The plate that carries a robot's connectors is screwed over an opening in the rear of its cast base, and the joint must keep out dust and splashes to IP54, also after the plate has been off for service. The plate is 430 × 150 mm with 8 mm corners, 6 mm thick; from its lower left corner the opening spans 19 to 411 mm across and 16 to 128 mm up, with 16 mm corners, and six M6 screws stand at 10, 215 and 420 mm across, 8 and 140 mm up. The casting's face is not machined there, and one seal for each robot makes 1,000 a year.

An unmachined cast face rules out a thin, hard gasket, which would bridge the hollows. Closed-cell EPDM foam follows them and soaks up no water. I make it 3 mm thick and let the screws squeeze it to about 2 mm, so it still presses where the casting lies a little low, and springs back when the plate comes off.

It is a flat frame, cut on a steel-rule die. Its outline is the plate's and its window the opening's, so nothing hangs into the way of the cables.

The six holes are 6.6 mm. Along the lower edge, where the frame is only 16 mm wide, they leave 4.7 mm of foam on either side. That is the narrowest place, and it still seals both inside and outside the screws.

The part in CadQuery (millimetres):

```python
"""Panel gasket.

x = 0 is the middle of the plate's width, and y = 0 lies 12 below its lower edge: the plate's lower left corner is at (-215, 12).
The gasket shares its outline and screw holes with the connector plate.
"""

import cadquery as cq


def rectangle(u0, u1, v0, v1, r):
    return (
        cq.Workplane("XY")
        .center((u0 + u1) / 2, (v0 + v1) / 2)
        .rect(u1 - u0, v1 - v0)
        .extrude(LID_FOAM)
        .edges("|Z")
        .fillet(r)
    )


def grid(us, vs):
    return [(u, v) for v in vs for u in us]


LID_FOAM = 3
CLEAR = {6: 6.6}

PANEL = rectangle(-215, 215, 12, 162, 8)
PANEL_WINDOW = rectangle(-196, 196, 28, 140, 16)
PANEL_SCREWS = grid((-205, 0, 205), (20, 152))

result = (
    PANEL.cut(PANEL_WINDOW)
    .faces(">Z")
    .workplane(origin=(0, 0, 0))
    .pushPoints(PANEL_SCREWS)
    .hole(CLEAR[6])
)
```
